We need the endless track for a pool robot, two a machine and 60,000 a year. It grips wet tile and liner, in chlorine, and turns by skidding.

It runs on two equal wheels with fixed centres 288 apart; nothing adjusts them. Each has a rim of 63.96 radius with 50 grooves, 3.3 deep, 5.2 wide at the rim and 2.7 at the floor. The robot's height assumes that the track's outside stands 70 from the axles. Measured along the axle from the inner face of the wheel's rim: a plain guide ring fills 0 to 2.7, the grooves 2.7 to 32.3. Inward of 0 the wheel carries a gear ring of 57.2 outside radius. A fixed drum ends at −5.9, and outward there's room to 42. Between the wheels a plate with long edges 60.6 above and below the axle line starts at 0.6. A hub cap of 62.2 radius sits outside 32.3. The drive pulls with 104 N at most.

With fixed centres the track itself must supply the tension, so I mould it endless in TPU and 4.8 mm short. On the wheels it stretches by 0.5%. Whether it keeps that tension over the years has to be tested.

The band is 42.7 wide and 3 thick; 104 N over 130 mm² is only 0.8 MPa. Inside are 120 teeth, 3 high. Their pitch of 8.23 on the band's middle line, about which it bends, matches 50 grooves round the wheel and 35 teeth from axle to axle.

Skid turns push sideways. A row of 120 horns, 5.5 high, therefore runs behind the guide ring, with the teeth on the ring's other side and 0.4 of play at each. Between the wheels, the horns pass behind the plate's edges.

Outside, 46 tapered cleats, 3 high, bring the radius to 70. Their ends are bevelled.

The part in CadQuery (millimetres):

```python
"""Track. Lengthwise along x, with its width along z.

z = 0 is the band's edge toward the machine, 4.4 inward of the inner face of the wheel's rim, and z points outward.
TRACK_SPAN, WEB, RIM_END and TOOTH_SPAN count along the axle from a plane 21.7 inward of that face.
"""

import math
import cadquery as cq

AXLE_Y, AXLE_Z = 144, 70
WHEEL_TEETH, RUN_TEETH, CLEATS, BELT_OUT = 50, 35, 46, 67  # teeth round a wheel, and from axle to axle
TRACK_TEETH, TRACK_PITCH = WHEEL_TEETH + 2 * RUN_TEETH, 2 * AXLE_Y / RUN_TEETH  # on the middle line of the band, about which it bends
PITCH_R = TRACK_PITCH * WHEEL_TEETH / (2 * math.pi)
BELT_R = 2 * PITCH_R - BELT_OUT  # the wheel's rim, and the band's inner face
TOOTH_H, BELT_STRETCH = 3, 1.2  # the track is moulded this much short at each wheel, so that it pulls tight
HORN_H, HORN_W, GUIDE_PLAY = 5.5, 4, 0.4  # the track's guide horns
TRACK_SPAN = (17.3, 60)
WEB = (21.7, 24.4)
RIM_END = 54
TOOTH_SPAN = (WEB[1] + GUIDE_PLAY, RIM_END - GUIDE_PLAY)


def on_track(shape, count, start=0):
    """Copies of a shape, evenly spaced round the track's middle line from start pitches past the middle of its top run; the shape's x runs along that line, its y outward."""
    run, arc, placed = 2 * (AXLE_Y - BELT_STRETCH), math.pi * PITCH_R, []
    for k in range(count):
        half, s = divmod(run / 2 + 2 * (run + arc) * (k + start) / count, run + arc)
        end = cq.Location((0, 0, 0), (0, 0, 1), 180 * half)
        turn = cq.Location((min(s, run) - run / 2, 0, 0), (0, 0, 1), -math.degrees(max(s - run, 0) / PITCH_R))
        placed.append(shape.moved(end * turn * cq.Location((0, PITCH_R, 0))))
    return cq.Workplane("XY").newObject(placed)


wide, back, high = TRACK_SPAN[1] - TRACK_SPAN[0], BELT_OUT - PITCH_R, AXLE_Z - PITCH_R

cleat = cq.Solid.makeLoft(
    [
        cq.Wire.makePolygon(
            [(-3.6, back - 1, z), (3.6, back - 1, z), (1.3, high - less, z), (-1.3, high - less, z)],
            close=True,
        )
        for less, z in ((2.6, 0.4), (0, 2.4), (0, wide - 2.4), (2.6, wide - 0.4))
    ],
    True,
)

face = BELT_R - PITCH_R
tooth = (
    cq.Workplane("XY", origin=(0, 0, TOOTH_SPAN[0] - TRACK_SPAN[0]))
    .polyline([(-2.4, face + 0.6), (-1.1, face - TOOTH_H), (1.1, face - TOOTH_H), (2.4, face + 0.6)])
    .close()
    .extrude(TOOTH_SPAN[1] - TOOTH_SPAN[0])
)

horn = (
    cq.Workplane("XZ", origin=(0, 0.6 - back, 0))
    .moveTo(0, (HORN_W + 0.1) / 2)
    .rect(3.2, HORN_W + 0.1)
    .workplane(offset=HORN_H + 0.6)
    .moveTo(0, (HORN_W - 1) / 2)
    .rect(2.4, HORN_W - 1)
    .loft(ruled=True)
)

between = 2 * (AXLE_Y - BELT_STRETCH)
track = (
    cq.Workplane("XY")
    .slot2D(between + 2 * BELT_OUT, 2 * BELT_OUT)
    .extrude(wide)
    .cut(cq.Workplane("XY").slot2D(between + 2 * BELT_R, 2 * BELT_R).extrude(wide))
    .union(on_track(cleat, CLEATS))
    .union(on_track(tooth.val(), TRACK_TEETH))
    .union(on_track(horn.val(), TRACK_TEETH, 0.5))  # run behind each wheel's guide ring, so that it can't walk off
)

result = track
```
